- Closes the top of a 190 × 65 mm aluminium mast column and carries the cross beam, which lies flat on it.
- Datum: the column's front face (x) and channel-side face (y).
- The column's corner between these two faces is cut off from (0, 27) to (24, 0), so that the machine's fork can swing by. The corner at (0, 65) is rounded 20 mm, the others 8 mm.
- Three M10 screws pass from the beam into the column at (12, 51), (176, 14) and (175, 55).
- Two M8 belt-tensioning screws hang from the beam at (92, 39) and (116, 39). They pull down with up to 3 kN over the column's 118 mm wide channel.
- A rubber buffer with an M5 stud hangs at (63, 8) and takes 1.5 kN upward.
- The lift's carriage meets this buffer, which is 15 mm high, when its own top stands 13 mm above the column's. It must never reach the beam.
- An optical switch looks up at (142, 8.5) and needs a plain face there.
- The second column is a mirror image.
- Beam and cap together may add 60 mm to the column.
- 600 a year.

The cap is a solid block milled from 6061 bar, because it must be flat on both faces and pass the beam's load into the column.

It follows the column's outline with 1 mm over, and 0.7 mm along the cut corner, which hides small errors between sawn profile and cap. It is 33 mm high. That leaves 20 mm between carriage and beam when the buffer is met, more than the buffer's whole 15 mm. Even if it carried the belt's 3 kN alone across the channel, the moment would be 3,000 × 118 / 4 = 88.5 N m. On a section modulus of about 12,000 mm³ that is some 7 MPa, so the idler below hardly moves under load.

The screws get plain clearance holes, 11 and 9 mm wide, since the beam takes their heads. The buffer's hole is 4.2 mm wide and runs right through, with 12 mm of M5 thread from each face. A thread through the whole block would be 33 mm long, and an ordinary M5 machine tap reaches only some 25 mm. With no feature tied to one face, the same cap turned over fits the mirrored column.

The underside stays plain above the switch. Powder coating gives it an even surface to see.

CAD program (CadQuery, mm):

```python
"""Column cap. x starts at the column's front face; y starts midway between the two columns, so the channel-side face lies at y = 295."""

import cadquery as cq

CLEAR = {3: 3.4, 4: 4.5, 5: 5.5, 6: 6.6, 8: 9, 10: 11, 12: 13.5}
CAP_T = 33
COLUMN_W, COLUMN_Y = 190, (295, 360)
PORTS = ((12, 346), (176, 309), (175, 350))
TOP_BUFFER, BUFFER_THREAD = (63, 303), 12  # place, and depth of thread from each face
LIFT_X = 104
BELT_Y = 334
YOKE_SCREWS = 12


def column_envelope(height, grow=0):
    """The column seen from above, as it stands on the right; the cut front corner lets the fork swing by."""
    (y0, y1), x0, x1 = (COLUMN_Y[0] - grow, COLUMN_Y[1] + grow), -grow, COLUMN_W + grow
    return (
        cq.Workplane("XY")
        .polyline([(x0, 322), (24, y0), (x1, y0), (x1, y1), (x0, y1)])
        .close()
        .extrude(height)
        .edges("|Z")
        .edges("not (<X and >Y)")
        .fillet(8)
        .edges("|Z and <X and >Y")
        .fillet(20)
    )


def yoke_screws():
    return [(LIFT_X + i * YOKE_SCREWS, BELT_Y) for i in (-1, 1)]


result = (
    column_envelope(CAP_T, 1)
    .pushPoints(PORTS)
    .circle(CLEAR[10] / 2)
    .cutThruAll()
    .pushPoints(yoke_screws())
    .circle(CLEAR[8] / 2)
    .cutThruAll()
    .pushPoints([TOP_BUFFER])
    .circle(4.2 / 2)
    .cutThruAll()
    # threaded from both faces, as the cap is turned over for the other column
    .pushPoints([TOP_BUFFER])
    .circle(5 / 2)
    .cutBlind(BUFFER_THREAD)
    .faces(">Z")
    .workplane(origin=(0, 0, 0))
    .pushPoints([TOP_BUFFER])
    .hole(5, BUFFER_THREAD)
)
```
